This piece joins motor, reducer and housing at a robot's elbow. Datum: the housing's milled face, plus toward the reducer.

- Housing: 108 mm bore, eight M6 threads on 123 mm, a 6 mm clocking pin at radius 62.
- Motor, inside the housing: face at −17, pilot 50 × 2.5 mm, four M5 on 70 reaching 9 mm past its flange. Its 25 mm gear hub passes through to the reducer.
- Reducer: 135 mm flange seated at +28, 20 mm thick, with eight holes matching the housing's. Its 108 mm pilot reaches back to +12, and its gears, within 85 mm, to +1.
- Input seal: 25 × 40 × 7 mm, keeping grease from the motor.
- Output seal's steel track: 133 mm bore, from +18 to +28.
- The rotating arm's face is at +20, outside 160 mm. Its notch for the 6 mm gauge that sets the elbow's zero starts at radius 82. The arm also has the grease inlet; the outlet belongs on this piece.

Peak torque is 405 N m. The grease must be renewable from outside. Build 300 a year.

All the fits share one axis, so I turn the flange from 6061 bar, then drill and tap it.

A spigot of 107.94 mm enters the housing. The web between motor and gears is 17 mm thick. The M5 holes are drilled 13 mm deep, so 4 mm stays closed and no grease follows the threads. The input seal sits in this web, open to the gear side.

In front, an 88 mm room clears the gears, with 1 mm behind their shafts. A 108 mm bore, 17 mm deep, takes the reducer's pilot. The register for the steel track is 133.08 mm, a press fit of 0.08.

The rim is 168 mm across and ends at +18, 2 mm short of the arm. It holds an M10 × 1 grease port that leads between two screws to the gears, and a 6 mm notch.

Eight long M6 screws clamp reducer and flange to the housing. At 13 kN each they hold 8 × 13 × 0.15 × 0.0615 = 0.96 kN m, over twice the peak.

The part in FreeCAD (millimetres):

```python
"""Elbow motor flange. Its axis is z, plus toward the reducer; the housing's milled face, the brief's datum, lies at z = 103 (DRIVE_FACE)."""

import math
import FreeCAD as App
import Part
from FreeCAD import Vector


class Screws:
    """A set of screws: thread, length, what they clamp, and where they stand on their face."""

    def __init__(self, m, length, grip, spots):
        self.m, self.length, self.grip, self.spots = m, length, grip, spots

    @property
    def thread(self):  # depth of the tapped thread
        return math.ceil(self.length - self.grip + 2 * PITCH[self.m])

    @property
    def drill(self):  # depth of the tap drill
        return math.ceil(self.thread + 2 * PITCH[self.m])


def polar(r, angle, x=0, y=0):
    return x + r * math.cos(math.radians(angle)), y + r * math.sin(math.radians(angle))


def ring(d, count, start=0):
    return [polar(d / 2, start + 360 * k / count) for k in range(count)]


PITCH = {3: 0.5, 4: 0.7, 5: 0.8, 6: 1, 8: 1.25, 10: 1.5, 12: 1.75, 16: 2}
TAP_DRILL = {3: 2.5, 4: 3.3, 5: 4.2, 6: 5, 8: 6.8, 10: 8.5, 12: 10.2, 16: 14}
CLEAR = {3: 3.4, 4: 4.5, 5: 5.5, 6: 6.6, 8: 9, 10: 11, 16: 18}
LEAD = 0.4
SLIP = 0.06  # a pilot's clearance
TIGHT = 0.08
CLOCK_PIN, CLOCK_DEPTH = 6, 7  # diamond pins that clock reducers, flanges and hubs on their pilots
GAUGE, NOTCH = 6, 2  # at an axis's zero a gauge of this size drops into the holes or notches of both its links
PORT = Screws(10, 8, 0, [(0, 0)])
PORT_PITCH = 1
PORT_SPOT = 14
GREASE_WAY = 6
DRIVE_FACE = 103
HUB_FACE = 123
CASE_SEAT = 131
MOTOR_FACE, TRACK_FOOT = 86, HUB_FACE - 2


class Motor:
    """AC servomotor with a spring-applied 24 V brake and a serial absolute encoder"""

    def __init__(self, pilot, screws):
        self.pilot, self.screws = pilot, screws


MID_MOTOR = Motor(pilot=50, screws=Screws(5, 16, 7, ring(70, 4, 45)))


class Cycloid:
    """Two-stage cycloidal reducer with its own angular-contact main bearings"""

    def __init__(self, flange, pilot, gears, hub, housing_bore, ring_d, seal, input_seal, motor, case_screws, case_pin):
        self.flange, self.pilot, self.gears, self.hub = flange, pilot, gears, hub
        self.housing_bore, self.ring_d = housing_bore, ring_d
        self.seal, self.input_seal = seal, input_seal
        self.motor, self.case_screws, self.case_pin = motor, case_screws, case_pin


CASE_PILOT = 16
TRACK_WALL = 3.5
ELBOW_GEAR = Cycloid(flange=135, pilot=108, gears=88, hub=25, housing_bore=108, ring_d=168,
                     seal=(140, 160, 8), input_seal=(25, 40, 7), motor=MID_MOTOR,
                     case_screws=Screws(6, 60, 48, ring(123, 8, 22.5)), case_pin=[(0, 62)])


def broken(points, size=LEAD):
    """A half section (diameter, level), with a lead-in on every square outside corner."""
    corners, out = [Vector(d / 2, z, 0) for d, z in points], []
    sense = sum(a.cross(b).z for a, b in zip(corners, corners[1:] + corners[:1]))
    for a, b, c in zip(corners[-1:] + corners, corners, corners[1:] + corners[:1]):
        u, v = (b - a).normalize(), (c - b).normalize()
        out += [b - u * size, b + v * size] if b.x > 0 and u.cross(v).z * math.copysign(1, sense) > 0.99 else [b]
    return [(round(2 * p.x, 3), round(p.y, 3)) for p in out]


def turned(points):
    """A body of revolution about z, from its half section (diameter, level)."""
    outline = [Vector(d / 2, 0, z) for d, z in points]
    section = Part.Face(Part.makePolygon(outline + outline[:1]))
    return section.revolve(Vector(0, 0, 0), Vector(0, 0, 1), 360)


def bore(z, d, depth, spots):
    """Round holes up from a face."""
    return [Part.makeCylinder(d / 2, depth, Vector(x, y, z)) for x, y in spots]


def tapped(z, screws):
    return bore(z, screws.m, screws.thread, screws.spots) + bore(z, TAP_DRILL[screws.m], screws.drill, screws.spots)


def grease_port(gear):
    """A seat for a taper plug in the flange's rim, and the way on to the gears."""
    r = (gear.ring_d - PORT_SPOT) / 2
    length = r - gear.gears / 2 + 1
    seat = Vector(r, 0, DRIVE_FACE + 9)
    cuts = [Part.makeCylinder(PORT_SPOT / 2, PORT_SPOT, seat, Vector(1, 0, 0))]
    for d, depth in ((PORT.m, PORT.thread), (PORT.m - PORT_PITCH, PORT.drill), (GREASE_WAY, length)):
        cuts.append(Part.makeCylinder(d / 2, depth, seat, Vector(-1, 0, 0)))
    return cuts


def cleared(z, screws):
    """Clearance holes up from the tapped face."""
    return bore(z, CLEAR[screws.m], screws.grip, screws.spots)


def reamed(z, d, depth, spots):
    """Blind holes for pins: the drill goes a little deeper than the reamer."""
    return bore(z, d, depth, spots) + bore(z, d - 0.2, depth + 1, spots)


def pin_hole(z, spots):
    return reamed(z, CLOCK_PIN, CLOCK_DEPTH + 1, spots)


def zero_notch(z, r, angle, depth):
    """A round-bottomed notch for the gauge, from the radius r out through the rim."""
    return bore(z, GAUGE, depth, [polar(r + GAUGE / 2, angle)])


def motor_flange_section(gear):
    """The flange's half section (diameter, level along z)."""
    spigot, gears, sleeve = gear.housing_bore - SLIP, CASE_SEAT - CASE_PILOT - 1, gear.seal[0] - 2 * TRACK_WALL + TIGHT
    return broken([(gear.motor.pilot, MOTOR_FACE), (spigot, MOTOR_FACE), (spigot, DRIVE_FACE), (gear.flange + 16, DRIVE_FACE), (gear.ring_d, DRIVE_FACE + 10), (gear.ring_d, TRACK_FOOT),
                   (sleeve, TRACK_FOOT), (sleeve, CASE_SEAT), (gear.pilot, CASE_SEAT), (gear.pilot, gears), (gear.gears, gears), (gear.gears, DRIVE_FACE),
                   (gear.input_seal[1], DRIVE_FACE), (gear.input_seal[1], DRIVE_FACE - gear.input_seal[2]), (gear.hub + 5, DRIVE_FACE - gear.input_seal[2]),
                   (gear.hub + 5, MOTOR_FACE + 3), (gear.motor.pilot, MOTOR_FACE + 3)])


gear = ELBOW_GEAR

flange = turned(motor_flange_section(gear))
cuts = cleared(DRIVE_FACE, gear.case_screws)
cuts += tapped(MOTOR_FACE, gear.motor.screws)
cuts += grease_port(gear)
cuts += pin_hole(DRIVE_FACE, gear.case_pin)
cuts += zero_notch(DRIVE_FACE, gear.ring_d / 2 - NOTCH, 180, HUB_FACE - DRIVE_FACE - 1)
for tool in cuts:
    flange = flange.cut(tool)

result = flange.removeSplitter()
Part.show(result)
```
